This gear turns the hollow forearm of a heavy robot. It is the last wheel of the drive and sits directly on the arm's tube.

Lengths run from the tube's shoulder, which is level with the gear room's floor:

- Tube seat: 130.1 mm diameter, 49 mm long, with a key 18 mm wide, its top 69 mm from the axis. A lock nut presses from the far end.
- Driving pinion: 14 teeth, module 4, 25° pressure angle, teeth from 2 to 53 mm, centre distance 164 mm, backlash 0.1 mm (half from each gear). The ratio is 68:14.
- Another gear sweeps across this one from 54 mm upwards.
- Torque: 1,690 N m rated, 4,200 N m peak, in both directions.
- It runs in oil. Weight matters, because the arm carries it.

We need 1,000 a year.

At peak, the teeth push with 4,200 / 0.136 = 30.9 kN, so I want a hard flank on a tough core. The wheel is 16MnCr5, turned, hobbed and case-hardened, with the flanks and bore ground afterwards.

The 68 teeth are 48 mm wide, from 4 to 52 mm. The pinion overlaps them at both ends, the rim clears the floor by 4 mm, and the gear above passes 2 mm away. Only a 156 mm hub reaches down to the shoulder.

The bore is 130 mm, so the tube's seat is 0.1 mm larger and the wheel is shrunk on. I estimate that this grip alone holds about 5,500 N m. The key is a second safeguard.

Twelve 25 mm holes take out 2.2 kg. They leave 14.5 mm of rim under the tooth roots, and the keyway falls between two of them.

CAD program (CadQuery, mm):

```python
"""Roll wheel. The tube's shoulder, from which the brief measures, lies at z = 30; z rises towards the lock nut."""

import math
import cadquery as cq

STAGE_4 = (4, 14, 68)
TRAIN_FLOOR = 30
PRESSURE_ANGLE, BACKLASH = 25, 0.05


def polar(r, angle):
    return (r * math.cos(math.radians(angle)), r * math.sin(math.radians(angle)))


def toothed(module, count, low, high):
    """An involute gear, with a tooth on +x."""
    pitch_r = module * count / 2
    base, root, tip = pitch_r * math.cos(math.radians(PRESSURE_ANGLE)), pitch_r - 1.25 * module, pitch_r + 1.1 * module

    def involute(r):
        return math.tan(math.acos(base / r)) - math.acos(base / r)

    def at(r, side, k):
        half = math.degrees((math.pi / 2 - BACKLASH / module) / count + involute(pitch_r) - involute(r))
        return polar(r, 360 * k / count + side * half)

    flank = [root + (tip - root) * (j / 6) ** 2 for j in range(7)]
    gear = cq.Workplane("XY", origin=(0, 0, low)).moveTo(*at(root, -1, 0))
    for k in range(count):
        gear = (
            gear.spline([at(r, -1, k) for r in flank[1:]], includeCurrent=True)
            .lineTo(*at(tip, 1, k))
            .spline([at(r, 1, k) for r in flank[-2::-1]], includeCurrent=True)
            .lineTo(*at(root, -1, k + 1))
        )
    return gear.close().extrude(high - low)


module, count = STAGE_4[::2]
low, high = TRAIN_FLOOR, 82
web = 34  # underside of the toothed rim
hub_r = 156 / 2
rim_r = module * (count + 2) / 2
ROLL_SEAT = 130
ROLL_KEYWAY = (18, 69.4)
edge, bore_edge = 0.6, 0.8
seat_r = ROLL_SEAT / 2

# The blank, with a chamfer on each edge that a tool reaches from an end
blank = (
    cq.Workplane("XZ")
    .polyline([
        (hub_r - edge, low),
        (hub_r, low + edge),
        (hub_r, web),
        (rim_r - edge, web),
        (rim_r, web + edge),
        (rim_r, high - edge),
        (rim_r - edge, high),
        (seat_r + bore_edge, high),
        (seat_r, high - bore_edge),
        (seat_r, low + bore_edge),
        (seat_r + bore_edge, low),
    ])
    .close()
    .revolve(360, (0, 0, 0), (0, 1, 0))
)

keyway = cq.Workplane("XY", origin=(0, 0, low)).box(
    ROLL_KEYWAY[1], ROLL_KEYWAY[0], high - low, centered=(False, True, False)
)

# lightening holes
holes = (
    cq.Workplane("XY", origin=(0, 0, low))
    .polarArray(208 / 2, 15, 360, 12)
    .circle(25 / 2)
    .extrude(high - low)
)

result = blank.cut(keyway).cut(holes).intersect(toothed(module, count, low, high))
```
